This strap draws a therapy glove's open cuff shut and covers the air lines on the back of the wrist; a carer must be able to close it with one hand, and 5,000 are needed a year. Its fixed end is sewn under the cuff's flap on the little finger's side, and from there it passes under the wrist, round a cuff of 61 by 47 mm outside, to a hook patch on the back that lies 15 to 23 mm from the wrist's middle line toward the thumb and 4.5 to 25.5 mm behind the cuff's hand end. Beyond the patch it crosses a bundle of lines 11 mm across, whose axis runs 32 mm above the wrist's centre and 10 mm toward the little finger, and it must stop short of a hose ring, whose grommet has its front face 35 mm behind the cuff's hand end. Just ahead of that grommet a cable tie, 2.5 mm wide and 12 mm across, binds the lines.

One carer closes this with one hand, so it is a single band with a loop lining all along, which grips the hook patch wherever it lands. The cloth is 1.5 mm thick, cut on a steel-rule die and set round a form, so that it already follows the cuff.

It measures about 219 mm along its inner face. That takes it from the flap, under the wrist and over the patch, then up over the air lines and down again on the little finger's side. There the free end stands clear of the cuff, where the carer can take hold of it.

The width grows from about 24 mm at the thumb to 36 mm at the free end. The rear edge passes about 1 mm ahead of the hose ring's grommet, and so lies on the front half of the cable tie. As drawn, the tie reaches about 0.4 mm into the strap; the soft cloth gives way by that much. The free end has one corner rounded to 16 mm; the other corners have 2 mm.

CAD program (OpenSCAD, mm):

```openscad
// Wrist strap, as closed. x runs from the hand to the forearm, y toward the thumb, z off the back of the wrist.
// The wrist's centre lies at y = -1, z = -0.5, and the cuff's hand end at x = -41.

$fn = 180;
eps = 0.01;

CLOTH = 1.5;

thick = CLOTH;
corners = [[-28.8, 2.6, 0], [-36.9, -24.8, 18], [85.7, -24.8, 24.4], [-11, 40.3, 30], [-39, 34.2, 30], [-56, 0, 0]];  // y, z, inner radius
front = -37;
rear = -8.5;
slant = -0.13;
rounds = [2, 2, 16, 2];  // first end front and rear, last end front and rear

last = len(corners) - 1;
reach = 60;

function unit(v) = v / norm(v);
function spot(k) = [corners[k][0], corners[k][1]];
function leg(k) = unit(spot(k + 1) - spot(k));
function before(k) = leg(max(k - 1, 0));
function after(k) = leg(min(k, last - 1));
function outward(d) = [d.y, -d.x];
function turn(a, b) = atan2(a.x * b.y - a.y * b.x, a * b);

// A band's run, at a distance out from its inner face
function run(out) = [
    for (k = [0 : last])
        let (
            d = before(k),
            u = outward(d),
            radius = corners[k][2],
            angle = turn(d, after(k)),
            centre = spot(k) - d * radius * tan(angle / 2) - u * radius,
            start = atan2(u.y, u.x),
            steps = radius > 0 ? ceil($fn * angle / 360) : 0
        )
        for (i = [0 : steps])
            let (t = start + (steps > 0 ? angle * i / steps : 0))
            centre + (radius + out) * [cos(t), sin(t)]
];

module profile() {
    inner = run(0);
    outer = run(thick);
    polygon(concat(inner, [for (i = [len(outer) - 1 : -1 : 0]) outer[i]]));
}

// Everything behind the slanted rear edge
module rear_cut() {
    linear_extrude(2 * reach, center = true)
        polygon([
            [rear - slant * reach, -reach],
            [rear + slant * reach, reach],
            [rear + 30, reach],
            [rear + 30, -reach]
        ]);
}

// Rounds the edge through tip, where the faces with outward normals e and n meet
module round_cut(tip, e, n, radius) {
    w = unit(cross(e, n));
    f = cross(w, e);
    phi = acos(e * n);
    centre = [-radius, -radius * tan(phi / 2)];
    side = [cos(phi), sin(phi)];
    steps = ceil($fn / 4);

    multmatrix([
        [e.x, f.x, w.x, tip.x],
        [e.y, f.y, w.y, tip.y],
        [e.z, f.z, w.z, tip.z],
        [0, 0, 0, 1]
    ])
        linear_extrude(2 * thick, center = true)
            polygon(concat(
                [for (i = [0 : steps]) centre + radius * [cos(phi * i / steps), sin(phi * i / steps)]],
                [
                    centre + (radius + eps) * side,
                    -centre * eps / radius,
                    centre + [radius + eps, 0]
                ]
            ));
}

difference() {
    translate([front, 0, 0])
        rotate([90, 0, 90])
            linear_extrude(rear - front + 20)
                profile();

    rear_cut();

    for (end = [0, 1]) {
        k = end * last;
        d = before(k);
        e = (end == 0 ? -1 : 1) * [0, d.x, d.y];
        p = spot(k) + outward(d) * thick / 2;
        round_cut([front, p.x, p.y], e, [-1, 0, 0], rounds[2 * end]);
        round_cut([rear + slant * p.x, p.x, p.y], e, unit([1, -slant, 0]), rounds[2 * end + 1]);
    }
}
```
